A vented shelf deck of 1.5 mm mild steel is too limp to span 484 mm between its side supports. Design the stiffener that goes under it, three to a shelf, 9,000 a year.

Measured from the stiffener's centre, on the deck's underside:

- The deck is flat to 238 mm each way along the span.
- A row of vents lies on the centreline, reaching 18.6 mm either side and 199 mm each way along. Its 22 cm² must stay open to rising air.
- Neighbouring vents and edges begin 59 mm either side.
- Depth available: 13.3 mm.
- Load: 344 N, evenly spread along the span, with a 158 mm wide strip of deck working with the stiffener. Sag at most 2.5 mm.
- It is joined to the deck for good, and must not trap liquid when the shelf is washed and painted.

With so little depth, the stiffener has to work together with the deck. A hat section does this: the deck closes it into a box, and two feet hold it down either side of the vents.

I use 1.5 mm DC01, matching the deck for spot welding. The hat is 12.5 mm high, with a 50 mm crown and webs at 60 degrees. With its deck strip it has an I of about 5,900 mm⁴, so the crown sees 39 MPa and the sag is about 0.4 mm.

The 87 mm overall width gives each foot 11.3 mm of flat, room for a 5 mm weld 7 mm from the edge. Five crown openings, 70 × 26 mm, pass nearly four times the vents' area and leave 10 mm of flat beside each bend. At 470 mm long, the open ends stop short of the deck's bends and drain freely.

Turret punch and press brake make it; 9,000 a year would be slow to repay a progressive die.

The part in OpenSCAD (millimetres):

```openscad
// Rib, drawn upside down: z = 0 is the deck's underside, and the crown, at +z,
// hangs below it in use. The span runs along y.

$fn = 96;

T = 1.5;                                // sheet, deck and ribs alike
R = T;                                  // inside radius of all bends
RIB_L = 470;
RIB_H = 12.5;
RIB_W = 87;
CROWN_W = 50;
WEB_ANGLE = 60;
WEB_RUN = (RIB_H - T) / tan(WEB_ANGLE);
OPENING_L = 70;
OPENING_W = 26;
OPENINGS = 5;
OPENING_PITCH = 87;

crown = CROWN_W / 2;
root = CROWN_W / 2 + WEB_RUN;
toe = RIB_W / 2;
miter = T * tan(WEB_ANGLE / 2);         // sideways shift of a bend across the sheet

margin = 4 * T;                         // spare material around the section, trimmed off
eps = 0.01;

// Space under the sheet, bounded by the sheet's lower face
module hollow() {
    // Inside of the bends at the crown, outside of those at the root
    offset(r = R) offset(delta = -R)
        offset(r = -(R + T)) offset(delta = R + T)
            polygon([
                [-toe - margin, 0], [-root + miter, 0], [-crown + miter, RIB_H - T],
                [crown - miter, RIB_H - T], [root - miter, 0], [toe + margin, 0],
                [toe + margin, -margin], [-toe - margin, -margin],
            ]);
}

// Hat section
module hat() {
    intersection() {
        difference() {
            offset(delta = T) hollow();
            hollow();
        }
        translate([-toe, -T]) square([RIB_W, RIB_H + 2 * T]);
    }
}

module slot(length, width) {
    hull()
        for (s = [-1, 1])
            translate([0, s * (length - width) / 2]) circle(d = width);
}

// Openings in the crown
module openings() {
    for (i = [0 : OPENINGS - 1])
        translate([0, (i - (OPENINGS - 1) / 2) * OPENING_PITCH, RIB_H - T - eps])
            linear_extrude(T + 2 * eps)
                slot(OPENING_L, OPENING_W);
}

difference() {
    rotate([90, 0, 0])
        linear_extrude(RIB_L, center = true)
            hat();
    openings();
}
```
